Design the lower support of a cam box that hangs in front of a tool magazine's upright body. The box's lower feet sit well below the bolts that the body offers.

All places are from the left body bolt, on its pad's face: x right, z up, depth forward.

- Body bolts: M16 at (0, 0) and (782, -8), on machined pads 104 mm high. Their 30 mm washers and heads must be reached from the front.
- Box feet: flat, at depth 74, with M16 screws from the front at (-39, -89) and (531, -89).
- Adjustment on the body: at least 6 mm up and down.
- Load: half the weight of a box estimated at 330 kg, so 1.6 kN downward. As the box's centre lies about 130 mm in front of its feet, which are 318 mm apart in height, they also press back with 1.3 kN.
- Room: another support begins 137 mm above the left bolt.
- Dowel holes, 8 mm: the body's, at (807, -8), must stay open. The support itself needs two, at (-39, -142) and (531, -142), just below the box's feet.
- Surroundings: coolant mist and chips.

Yearly need: 300.

The feet's screws lie 89 mm below the left body bolt and their seat 74 mm in front of the pads. The bracket therefore steps down as well as forward. A sand casting in GJL-300 makes that step in one piece, with its seats milled afterwards.

The base is 116 mm high and 18 mm thick at the bolts. Its two upright slots, 54 x 21 mm, let the bracket drop 8 mm and rise 22 mm from the setting drawn. That covers the 6 mm asked, as long as the rail keeps out of the left bolt's way.

The rail in front is 137 mm high and, with its draft, 25 mm thick at the top and 21.5 mm at the bottom, with M16 threads right through. Its top edge lies 17 mm below the left bolt, so at the setting drawn a washer of 15 mm radius would clear even a straight edge by 2 mm. Raised by the 6 mm asked, though, a straight edge would cover the washer's lowest 4 mm, and no socket would reach the head from the front. The edge therefore has a notch in front of this bolt, 40 mm wide and 7 mm deep. At that height the notch's floor lies 18 mm below the bolt, which clears the washer by 3 mm and lets in a 24 mm socket, about 33 mm across. Above a rise of about 7 mm the socket meets the rail again, so the rest of the slots' 22 mm can't be used from the front.

A web slopes down at about 35° from the base to the rail's top edge. It begins to the right of the left bolt and leaves its head free. A 22 mm gusset closes the right end, beyond which only the base continues to its bolt.

CAD program (FreeCAD, mm):

```python
"""Lower bracket.

x points right, y back and z up. The left body bolt, on its pad's face, is at (-411, -6, -272).
"""

import FreeCAD as App
import Part
from FreeCAD import Vector
from math import radians, tan

BACK = Vector(0, 1, 0)


def corners(width, height, centre=(0, 0)):
    return [(centre[0] + i * width / 2, centre[1] + j * height / 2) for j in (1, -1) for i in (-1, 1)]


DRAFT = 1.5
STOCK = 4
ROOT_R = 4
SLOPE = tan(radians(DRAFT))
PAD_HEIGHT, BASE_Y, RAIL_Y = 6, -24, (-80, -55)
BASE_X, RAIL_X, WEB_X = (-448, 400), (-504, 178), (-385, 156)
LOWER_BASE_Z, LOWER_RAIL_Z, LOWER_SLOT_Z = (-346, -230), (-426, -289), -283
BRACKET_SLOTS_X, BRACKET_SLOT, BRACKET_NOTCH, BOLT_SEAT_X = (-411, 371), (54, 21), (11, 46, 8), -390  # notch: depth, width, radius
LOWER_PARTING = -292
LOWER_TOE = -266
RAIL_NOTCH = (40, 7, 6)  # in the rail's top edge, in front of the left bolt: width, depth, radius
FOOT_BOLTS = corners(570, 318, (-165, -202))
RAIL_DOWELS = [(x, -414) for x, _ in FOOT_BOLTS[2:]]


def outline(points):
    return Part.Face(Part.makePolygon(points + points[:1]))


def block(x, y, z):
    return Part.makeBox(x[1] - x[0], y[1] - y[0], z[1] - z[0], Vector(x[0], y[0], z[0]))


def slot(x, z, y, depth):
    """An upright slot that runs from y toward the front."""
    length, width = BRACKET_SLOT
    r = width / 2
    h = length / 2 - r
    a, b = Vector(x - r, y, z - h), Vector(x + r, y, z - h)
    c, d = Vector(x + r, y, z + h), Vector(x - r, y, z + h)
    wire = Part.Wire([
        Part.Arc(a, Vector(x, y, z - h - r), b).toShape(),
        Part.LineSegment(b, c).toShape(),
        Part.Arc(c, Vector(x, y, z + h + r), d).toShape(),
        Part.LineSegment(d, a).toShape(),
    ])
    return Part.Face(wire).extrude(Vector(0, -depth, 0))


def rail_holes(points, d):
    return [Part.makeCylinder(d / 2, RAIL_Y[1] - RAIL_Y[0], Vector(x, RAIL_Y[0], z), BACK) for x, z in points]


def cast_bar(x, parting, *sections, roots=()):
    """Sections in y and z, run along x between ends that lean in from the parting; roots: corners to fillet."""
    run = Vector(x[1] - x[0], 0, 0)
    bars = [outline([Vector(x[0], y, z) for y, z in points]).extrude(run) for points in sections]
    bar = bars[0]
    if len(bars) > 1:
        bar = bar.multiFuse(bars[1:]).removeSplitter()
    if roots:
        long_edges = [e for e in bar.Edges if e.BoundBox.XLength > 1]
        middle = (x[0] + x[1]) / 2
        root_edges = [min(long_edges, key=lambda e: e.CenterOfMass.distanceToPoint(Vector(middle, y, z))) for y, z in roots]
        bar = bar.makeFillet(ROOT_R, root_edges)
    ends = outline([Vector(end + side * SLOPE * abs(dz), 0, parting + side * dz) for end, side in zip(x, (1, -1)) for dz in (-200, 0, 200)])
    return bar.common(ends.extrude(Vector(0, -100, 0)))


def bracket_casting(base_z, rail_z, parting, web, gusset):
    """Base, web and rail of a cam box bracket."""
    base, rail = ([(face + side * SLOPE * abs(z - parting), z) for face, side in zip(y, (1, -1)) for z in (span[0], parting, span[1])[::side]]
                  for y, span in (((BASE_Y - STOCK, STOCK + 1 - PAD_HEIGHT), base_z), ((RAIL_Y[0] - STOCK - 2, RAIL_Y[1]), rail_z)))
    roots = [corner for corner in web if corner[1] not in rail_z or corner[0] == BASE_Y]
    casting = cast_bar((WEB_X[0], WEB_X[1] + 10), parting, base, rail, web, roots=roots)
    for bar in (cast_bar(BASE_X, parting, base),
                cast_bar(RAIL_X, parting, rail),
                cast_bar((WEB_X[1], RAIL_X[1]), parting, gusset)):
        casting = casting.fuse(bar).removeSplitter()
    return casting


def machine_bracket(casting, base_z, rail_z, slot_z, foot_bolts):
    depth, width, radius = BRACKET_NOTCH
    cuts = [
        block(BASE_X, (-PAD_HEIGHT, 0), base_z),
        block(RAIL_X, (RAIL_Y[0] - 10, RAIL_Y[0]), rail_z),
    ]
    for x in ((BASE_X[0], BOLT_SEAT_X), (RAIL_X[1], BASE_X[1])):
        cuts.append(block(x, (BASE_Y - 10, BASE_Y), base_z))
    notch = block((BASE_X[1] - depth, BASE_X[1] + depth), (BASE_Y, -PAD_HEIGHT), (slot_z - width / 2, slot_z + width / 2))
    cuts.append(notch.makeFillet(radius, [e for e in notch.Edges if e.BoundBox.YLength > 1]))
    cuts += [slot(x, slot_z, -PAD_HEIGHT, -PAD_HEIGHT - BASE_Y) for x in BRACKET_SLOTS_X]
    cuts += rail_holes(foot_bolts, 16)
    for tool in cuts:
        casting = casting.cut(tool)
    return casting


def lower_bracket_casting():
    (_, edge), (front, back), (low, _) = LOWER_RAIL_Z, RAIL_Y, LOWER_BASE_Z
    return bracket_casting(LOWER_BASE_Z, LOWER_RAIL_Z, LOWER_PARTING, [(back - 2, edge), (BASE_Y, LOWER_TOE), (BASE_Y, LOWER_TOE - 30), (back - 2, edge - 30)],
                           [(front + 8, edge), (BASE_Y, LOWER_TOE + 2), (BASE_Y, low), (back - 5, low)])


def make_lower_bracket():
    bracket = machine_bracket(lower_bracket_casting(), LOWER_BASE_Z, LOWER_RAIL_Z, LOWER_SLOT_Z, FOOT_BOLTS[2:])
    bracket = bracket.cut(block(BASE_X, (BASE_Y - 10, BASE_Y), (LOWER_TOE + 2, LOWER_BASE_Z[1])))
    # With the bracket raised, washer and socket still pass the rail
    width, depth, radius = RAIL_NOTCH
    x, floor = BRACKET_SLOTS_X[0], LOWER_RAIL_Z[1] - depth
    notch = block((x - width / 2, x + width / 2), (RAIL_Y[0] - 1, RAIL_Y[1] + 1), (floor, floor + width))
    bracket = bracket.cut(notch.makeFillet(radius, [e for e in notch.Edges if e.BoundBox.YLength > 1]))
    for hole in rail_holes(RAIL_DOWELS, 8):
        bracket = bracket.cut(hole)
    return bracket.removeSplitter()


result = make_lower_bracket()
Part.show(result)
```
